- Job: brace one side of a welded robot stand, so that tilting loads reach the foot plate further out than the wall does.
- Datum: the foot of the stand's wall, at its outer face, in the middle of its 580 mm width.
- The wall rises to 432 mm. There a top plate overhangs it by 15 mm, and its weld must stay reachable.
- Two upright gussets of 12 mm plate close the brace's ends. Their outer faces are 278 mm from the middle, and they are cut to suit the brace.
- Within the wall's width, washers of the floor bolts begin 346 mm out from the wall. Beside it they begin 341 mm from the middle. All need room for a spanner.
- The stand sees 22 kN m of tilting, with a brace on each of two sides.
- Painted after welding. Two per stand, 6,000 a year.

One folded plate can make both the shoulder and the leaning face, which saves a long weld at the corner. It is 10 mm S235, laser cut and bent once through 80°, with an inside radius of 20 mm, twice the thickness.

The shoulder's upper face is 405 mm up. That leaves 27 mm below the top plate for its weld. From there the face leans out by 10° and lands about 305 mm from the wall, some 40 mm short of the nearest washers.

The plate is 580 mm wide, so it stands 12 mm past each gusset and gives the fillet a ledge. The lower edge is cut square. Its inner corner touches the foot, and the outer side opens by 1.7 mm, which the weld fills.

CAD program (FreeCAD, mm):

```python
"""Riser flank."""

import math
import FreeCAD as App
import Part
from FreeCAD import Vector

RISER_X = 290
FLANK_T = 10
FLANK_BEND = 2  # the inside radius, in thicknesses
FLANK_SHOULDER = 230
FLANK_HEIGHT = 400
FLANK_LEAN = math.radians(10)
FLANK_TOE = FLANK_T / 2 * math.sin(FLANK_LEAN)


def sheet_edge():
    """The edge of a folded sheet, to be extruded across its width."""
    # the sheet's middle line in X and Z
    start = Vector(0, -RISER_X, FLANK_HEIGHT)
    shoulder = Vector(FLANK_SHOULDER, -RISER_X, FLANK_HEIGHT)
    toe = Vector(FLANK_SHOULDER + (FLANK_HEIGHT - FLANK_TOE) * math.tan(FLANK_LEAN), -RISER_X, FLANK_TOE)

    # both faces of the sheet bend about one centre
    inside = FLANK_T * FLANK_BEND
    outside = inside + FLANK_T
    middle = (inside + outside) / 2
    turn = math.pi / 2 - FLANK_LEAN
    centre = shoulder - Vector(middle * math.tan(turn / 2), 0, middle)

    def bend(radius):
        return [centre + Vector(math.cos(a), 0, math.sin(a)) * radius
                for a in (math.pi / 2, FLANK_LEAN + turn / 2, FLANK_LEAN)]

    up = Vector(0, 0, FLANK_T / 2)
    out = Vector(math.cos(FLANK_LEAN), 0, math.sin(FLANK_LEAN)) * (FLANK_T / 2)
    outer, inner = bend(outside), bend(inside)
    edges = [
        Part.LineSegment(start + up, outer[0]),
        Part.Arc(*outer),
        Part.LineSegment(outer[2], toe + out),
        Part.LineSegment(toe + out, toe - out),
        Part.LineSegment(toe - out, inner[2]),
        Part.Arc(*inner[::-1]),
        Part.LineSegment(inner[0], start - up),
        Part.LineSegment(start - up, start + up),
    ]
    return Part.Face(Part.Wire([e.toShape() for e in edges]))


flank = sheet_edge().extrude(Vector(0, 2 * RISER_X, 0))

result = flank
Part.show(result)
```
